Two nested lead screws must turn together while the outer one slides 156 mm along the inner. Two opposed keys per robot do this, 120 a year. Radii are from the common axis; heights are from the lower end of the slot in the outer screw.

- Inner screw, steel: 16 mm thread with a core radius of 6.25 mm, and two opposed grooves 5.15 mm wide with their floor at radius 3.5.
- Outer screw, steel: bore radius 8.5, with a round-ended slot of 21.98 × 4.98 mm through its wall.
- Round the slot: a circlip groove with its floor at radius 11.95, from 0.7 to 2 mm up; a bearing of 12.5 mm bore radius, from 2 to 9 mm; from 11 mm up the thread's core, at radius 11.15.

The pair passes up to 6.2 N·m, greased. A key must not be able to work its way in or out.

Pressure on the sliding flanks comes first. 6.2 N·m over two keys at a mean lever of 4.7 mm gives 660 N each. The flat flank is 17 mm long and bears from 3.7 to 5.7 mm off the axis, where the groove's side runs out at the thread's core. That is about 34 mm², so it sees 19 MPa. Phosphor bronze on greased steel stands that and wears before the screw does.

The key is 22 × 5 mm with round ends. That is 0.02 mm over the slot, so it presses in, and leaves 0.15 mm of play in the groove.

Its shape also locks it. The groove's floor, 0.2 mm below the key, stops it going in. On its back a lug 8.5 mm long rises to radius 12.2, and the bearing over it stops it coming out. Elsewhere the back ends at radius 10.8, clear of the circlip and under the thread's core.

It is milled from bar; 120 a year need no special tool.

The model, in build123d:

```python
"""First drive key. Slides in screw k and turns the next; it lies on z = 0, along x. The keyway's floor keeps it from going in, and the bearing over its lug from coming out.

z = 0 is at radius 3.7. x points up the screws, and x = 0 is the slot's middle, 11 mm over its lower end. NUT_SEAT and DRIVE_KEY_Z are heights from 15 mm under that end."""

from build123d import *

NUT_SEAT = 17
KEYWAY_R, DRIVE_KEY, DRIVE_KEY_Z, KEY_PLAY = {1: 3.5, 2: 9.5, 3: 15.5}, (5, 22), 26, 0.2  # two opposed keyways, cut well under the thread's root
KEY_TOPS = {1: (10.8, 12.2), 2: (16.3, 17.3), 3: (21.1, 22.3)}  # radii that a key reaches: its back, and the lug under the bearing


def block(x0, x1, y0, y1, z0, z1):
    return Solid.make_box(x1 - x0, y1 - y0, z1 - z0, Plane((x0, y0, z0)))


k = 1

back, lug = (r - KEYWAY_R[k] - KEY_PLAY for r in KEY_TOPS[k])
with BuildPart() as key:
    with BuildSketch():
        SlotOverall(*DRIVE_KEY[::-1])
    extrude(amount=lug)
    for x0, x1 in ((-DRIVE_KEY[1], NUT_SEAT + 0.5 - DRIVE_KEY_Z), (0, DRIVE_KEY[1])):  # clear of the circlip, and of the thread
        add(block(x0, x1, -DRIVE_KEY[0], DRIVE_KEY[0], back, lug), mode=Mode.SUBTRACT)

result = key.part
```
